This ring joins a pulley shaft's adapter sleeve to two rows of barrel rollers. Take the bearing's centre as datum.

The sleeve tapers at 1:12 and needs a bore of 95 mm at the small end; the ring is 67 mm wide. Each row has 15 rollers, 24.8 mm in diameter and 25 mm long, with an 88 mm profile radius. Their middles lie 77.57 mm from the centre, on lines 12.5 degrees from the mid-plane. Their axes are square to those lines, with the outer ends nearer the shaft. Leave 0.03 mm under each.

A brass cage runs on the ring at mid-width, on a web 3.5 mm wide with a 134.3 mm bore. Its pockets are open at the outer ends. The ring must stop rollers sliding out there when the bearing is swung open, yet let them in at assembly without forcing the cage's prongs apart.

The worst roller load is 94 kN, at up to 100 °C. Yearly need: 3,000.

Two concave raceways of 90 mm profile radius lean with the rollers. They are slightly flatter than the 88 mm barrels, so the barrel ends carry less. Between them a 134 mm land, 5 mm wide, centres the cage with 0.3 mm of play.

A low rib at each face, 125.5 mm in diameter, stands about 1 mm above the raceway and 0.3 mm beyond the rollers' ends. It keeps them in. One notch in each rib, 1.2 mm deep and about 10 mm wide, lets them in freely, and also out if a pocket faces it while the bearing is open. A relief at the rib's foot gives the grinding wheel room to run out, and the notch ends there too, so the raceway stays whole.

I use 100Cr6 tube, turned and notched soft, hardened to about 60 HRC, then ground and honed. The core under the land may stay softer and should be checked.

The model, in FreeCAD:

```python
"""Inner ring."""

import FreeCAD as App
import Part
from FreeCAD import Vector
import math

WIDTH = 67
SPHERE_R = 90  # the outer raceway; the inner raceways' profile has the same radius
BORE_D, TAPER = 95, 1 / 12  # ISO 492 tapered bore at its small end, for an H2319 adapter sleeve
BORE_CORNER = 3
LAND_D = 134  # between the raceways, clear of the barrels; the cage runs on it
RIB_D, RIB_BREAK = 125.5, 0.5  # the ribs keep the rollers in their pockets when the set is swung out
NOTCH_D, NOTCH_DEEP = 26, 1.2  # a filling notch in each rib, through which a roller slides without springing the prongs
RELIEF_R, RELIEF_DEEP = 0.5, 0.3  # for the grinding wheel at each rib's foot, clear of the barrels
POCKET_D, POCKET_PLAY = 25, 0.2  # the cage's pocket, reamed H7, wraps the roller and keeps it when the set is swung out
ROLLER_D = POCKET_D - POCKET_PLAY
ROLLER_L = 25
CONTACT = 12.5  # degrees
GAP = 0.03  # at each raceway: radial clearance 0.12, class C3 of ISO 5753, set by the choice of the rollers' grade
RIB_PLAY = 0.3
CENTRE_R = SPHERE_R - GAP - ROLLER_D / 2  # from the bearing's centre to a roller's, and on to the centre of its inner raceway's arc
TO_RELIEF = ROLLER_L / 2 + RIB_PLAY - RELIEF_R
SIDES = [App.Placement(), App.Placement(Vector(0, 0, 0), App.Rotation(Vector(0, 1, 0), 180))]  # with an odd count, the second row falls half a pitch from the first
ROW = App.Placement(Vector(0, 0, 0), App.Rotation(Vector(0, 1, 0), -CONTACT)) * App.Placement(
    Vector(CENTRE_R, 0, 0), App.Rotation()
)  # a roller's seat: Z along it, X toward the sphere


def beside_roller(out, along):
    """Radius and height, as X and Z, of a point that is measured from a roller's middle."""
    return ROW.multVec(Vector(out, 0, along))


RACE_CENTRE = beside_roller(CENTRE_R, 0)
RELIEF_OUT = CENTRE_R - math.sqrt(SPHERE_R**2 - TO_RELIEF**2) + RELIEF_R - RELIEF_DEEP
RELIEF_CENTRE = beside_roller(RELIEF_OUT, TO_RELIEF)
NOTCH_X, NOTCH_LONG = RIB_D / 2 - NOTCH_DEEP + NOTCH_D / 2, WIDTH / 2 - RELIEF_CENTRE.z  # it runs out in the relief, short of the raceway

# where the raceway's arc meets the relief, as an angle about the arc's centre
centres = math.hypot(CENTRE_R - RELIEF_OUT, TO_RELIEF)
race_end = math.atan2(TO_RELIEF, CENTRE_R - RELIEF_OUT) - math.acos(
    (SPHERE_R**2 + centres**2 - RELIEF_R**2) / (2 * SPHERE_R * centres)
)

# the rib's flank, and the middle of its rounded edge
flank = TO_RELIEF + RELIEF_R
tilt = math.radians(CONTACT)
round_out = (RIB_D / 2 - RIB_BREAK + (flank + RIB_BREAK) * math.sin(tilt)) / math.cos(tilt) - CENTRE_R
round_centre = beside_roller(round_out, flank + RIB_BREAK)
round_half = (math.pi / 2 - tilt) / 2

# space outside one raceway and its rib
race_start = Vector(RACE_CENTRE.x - math.sqrt(SPHERE_R**2 - RACE_CENTRE.z**2), 0, 0)
relief_start = beside_roller(CENTRE_R - SPHERE_R * math.cos(race_end), SPHERE_R * math.sin(race_end))
flank_start = beside_roller(RELIEF_OUT, flank)
flank_end = beside_roller(round_out, flank)
rib_start = Vector(RIB_D / 2, 0, round_centre.z)
profile = [
    # raceway, as far as the relief
    Part.Arc(race_start, beside_roller(CENTRE_R - SPHERE_R, 0), relief_start).toShape(),
    # relief, and the rib's flank
    Part.Arc(relief_start, beside_roller(RELIEF_OUT - RELIEF_R, TO_RELIEF), flank_start).toShape(),
    Part.LineSegment(flank_start, flank_end).toShape(),
    # rib, rounded toward the rollers
    Part.Arc(
        flank_end,
        round_centre + Vector(RIB_BREAK * math.cos(round_half), 0, -RIB_BREAK * math.sin(round_half)),
        rib_start,
    ).toShape(),
]
profile += Part.makePolygon([
    rib_start,
    Vector(RIB_D / 2, 0, WIDTH / 2 - RIB_BREAK),
    Vector(RIB_D / 2 - 2 * RIB_BREAK, 0, WIDTH / 2 + RIB_BREAK),
    Vector(LAND_D, 0, WIDTH / 2 + RIB_BREAK),
    Vector(LAND_D, 0, 0),
    race_start,
]).Edges
track = Part.Face(Part.Wire(profile)).revolve(Vector(0, 0, 0), Vector(0, 0, 1), 360)

section = Part.makePolygon([
    Vector(BORE_D / 2, 0, -WIDTH / 2),
    Vector(LAND_D / 2, 0, -WIDTH / 2),
    Vector(LAND_D / 2, 0, WIDTH / 2),
    Vector((BORE_D + TAPER * WIDTH) / 2, 0, WIDTH / 2),
    Vector(BORE_D / 2, 0, -WIDTH / 2),
])
ring = Part.Face(section).revolve(Vector(0, 0, 0), Vector(0, 0, 1), 360)
bore_edges = [e for e in ring.Edges if isinstance(e.Curve, Part.Circle) and e.Curve.Radius < RIB_D / 2]
ring = ring.makeFillet(BORE_CORNER, bore_edges)

# filling notches
notch = Part.makeCylinder(NOTCH_D / 2, NOTCH_LONG, Vector(NOTCH_X, 0, WIDTH / 2 - NOTCH_LONG)).fuse(
    Part.makeCone(NOTCH_D / 2, NOTCH_D / 2 + RIB_BREAK, RIB_BREAK, Vector(NOTCH_X, 0, WIDTH / 2 - RIB_BREAK))
)

for side in SIDES:
    ring = ring.cut(track.transformed(side.toMatrix()))
    ring = ring.cut(notch.transformed(side.toMatrix()))

result = ring
Part.show(result)
```
